An ingredient cup drops into a box-shaped arm and is lifted out by hand for washing. The cup hangs by a wide flat rim, but its body fills only one side of the arm. This part, fixed under the rim, keeps the other side in line.

- Datum: the inner face of the arm's side wall, the rim's underside, and the arm's end wall.
- The rim runs from 0.3 to 131 mm from the end wall.
- Running play to the side wall: 0.3 mm.
- A moving lever comes within 4 mm of the side wall, from 10 mm below the rim downward.
- The cup's bottom flap closes 56 mm below the rim; stay above it.
- Straight upward removal; light hand loads.
- Dishwasher and food splashes.
- 300 a year.

Only 4 mm lie between wall and lever, and 0.3 of them are play, so the guide has to be thin. A flat strip of 1.21 mm stainless 304 leaves 2.5 mm to the lever. It is cut by laser and welded on edge under the rim.

The strip is 130.7 mm long, the same as the rim. That length limits how far the cup can twist as it goes in.

Its depth is 30 mm. This engages the wall well before the rim lands, and ends 26 mm above the closed flap. Plain edges and open sides let it drain.

The two free lower corners are rounded to 3 mm, and all edges are deburred before the strip is welded on. Square corners and raw edges in 1.21 mm sheet can cut the hand that lifts or washes the cup. The strip keeps its full length over the upper 27 mm.

CAD program (build123d, mm):

```python
"""Cup guide. The origin is the middle of the face toward the arm's side wall, 0.3 mm from that wall and 15 mm below the rim's underside; x runs along the rim away from the end wall, y up, z toward the side wall."""

from build123d import *

SKIN = 1.21
TRAY_Y = (-239, 28)
TRAY_WALL_Y = (-171, -106.5, -26)
CUP_PLAY, CUP_GUIDE_H = 0.3, 30  # a plate under the cup's rim guides it between the arm's walls
UNDER = (Align.CENTER, Align.CENTER, Align.MAX)


def span(pair):
    return pair[1] - pair[0]


CUP_RIM_Y = (TRAY_Y[0] + SKIN + CUP_PLAY, TRAY_WALL_Y[1] - CUP_PLAY)
width = span(CUP_RIM_Y)
height = CUP_GUIDE_H
t = SKIN
radius = 3  # of the free lower corners; all edges are deburred too, as the cup is lifted and washed by hand

with BuildPart() as blank:
    Box(width, height, t, align=UNDER)
    fillet(blank.edges().filter_by(Axis.Z).group_by(Axis.Y)[0], radius)

result = blank.part
```
